Every tool on a 210 kg robot bolts to this part, and its outer face must follow ISO 9409-1-125-6-M10: an 80 mm pilot bore, six M10 threads on a 125 mm circle and two 10 mm dowel holes. Behind it turns the last reducer's output disc, 136 mm across, with twelve M8 threads on a 52 mm radius; the disc's face is the datum. Fixed screw heads reach to 5 mm behind that face, from 74 mm radius outwards. A drilled mark on the part's rim must line up with one on the fixed housing behind when this last axis stands at zero. Peak torque is 1,950 N·m. Make 3,000 a year for a place with weld spatter and frequent tool changes.

The standard settles the front and the reducer the back, so my work is to fit two bolt circles into a short disc. It is 160 mm across, with 17 mm between the two joint faces. That gives the tool's M10 screws full threads right through.

The twelve M8 heads sit in counterbores 9 mm deep. I turn their circle by 15° from the tool threads, which leaves 5.7 mm between counterbore and thread. At 29 kN each and a friction of 0.15, they hold 12 × 29 × 0.15 × 0.052 = 2.7 kN·m. At 0.1, as with a trace of oil, it would be only 1.8, so the faces must be clean and dry.

A 4 mm deep recess centres the flange on the disc. Any deeper, and its rim would soon touch the fixed screw heads, which are 1 mm away.

The part is round, so it is turned, and its holes are made in the same set-up as the pilot bore, to keep both circles true to it. The recess faces the other way and needs a second set-up, in soft jaws bored to fit the rim. 42CrMo4 keeps its threads through many tool changes. Blackening slows rust.

CAD program (CadQuery, mm):

```python
"""Tool flange. z runs out toward the tool: the face of the reducer's disc, the brief's datum, is at z = 198, and the tool's face at z = 215."""

import cadquery as cq

FLANGE_X = 215
PILOT_PLAY = 0.04  # a pilot over its spigot, which is h7
CARRIER_D, CARRIER_OUT = 136, 48
CARRIER_BOLT_R, CARRIER_BOLTS = 52, 12
CARRIER_PILOT = 4
J6_CASE_X = 150
TOOL_D, TOOL_PILOT, TOOL_BOLT_R = 160, (80, 9), 62.5
J6_OUT_X = J6_CASE_X + CARRIER_OUT

lead = 0.5
back = J6_OUT_X - CARRIER_PILOT
pilot_floor = FLANGE_X - TOOL_PILOT[1]
outer_r, carrier_r, bore_r, pilot_r = TOOL_D / 2, (CARRIER_D + PILOT_PLAY) / 2, 60 / 2, TOOL_PILOT[0] / 2

# The turned piece, with a lead-in at each end
part = (
    cq.Workplane("XZ")
    .polyline([
        (outer_r - lead, back), (outer_r, back + lead),
        (outer_r, FLANGE_X - lead), (outer_r - lead, FLANGE_X),
        (pilot_r + lead, FLANGE_X), (pilot_r, FLANGE_X - lead),
        (pilot_r, pilot_floor), (bore_r, pilot_floor),
        (bore_r, J6_OUT_X), (carrier_r, J6_OUT_X),
        (carrier_r, back + lead), (carrier_r + lead, back),
    ])
    .close()
    .revolve(360, (0, 0), (0, 1))
)

# Carrier screws, M8
part = (
    part.faces(">Z").workplane(origin=(0, 0, FLANGE_X))
    .polarArray(CARRIER_BOLT_R, 180 / CARRIER_BOLTS, 360, CARRIER_BOLTS)
    .cboreHole(9, 15, 9)
)

# Tool screws, M10, tapped through
part = (
    part.faces(">Z").workplane(origin=(0, 0, FLANGE_X))
    .polarArray(TOOL_BOLT_R, 0, 360, 6)
    .hole(10)
)

# Dowel holes, drilled 9.8 and reamed 10
dowel_hole = (
    cq.Workplane("XZ")
    .polyline([(0, -12 - 0.6 * 4.9), (4.9, -12), (4.9, -11.5), (5, -11.5), (5, 0), (0, 0)])
    .close()
    .revolve(360, (0, 0), (0, 1))
)
for y in (TOOL_BOLT_R, -TOOL_BOLT_R):
    part = part.cut(dowel_hole.translate((0, y, FLANGE_X)))

# The marks of two links line up at their axis's zero, which tells the encoder its turn
zero_mark = (
    cq.Workplane("XY")
    .polyline([(0, -2.5 - 0.6 * 1.5), (1.5, -2.5), (1.5, 0), (0, 0)])
    .close()
    .revolve(360, (0, 0), (0, 1))
    .translate((0, TOOL_D / 2 + 1, J6_OUT_X + 2))
)

result = part.cut(zero_mark)
```
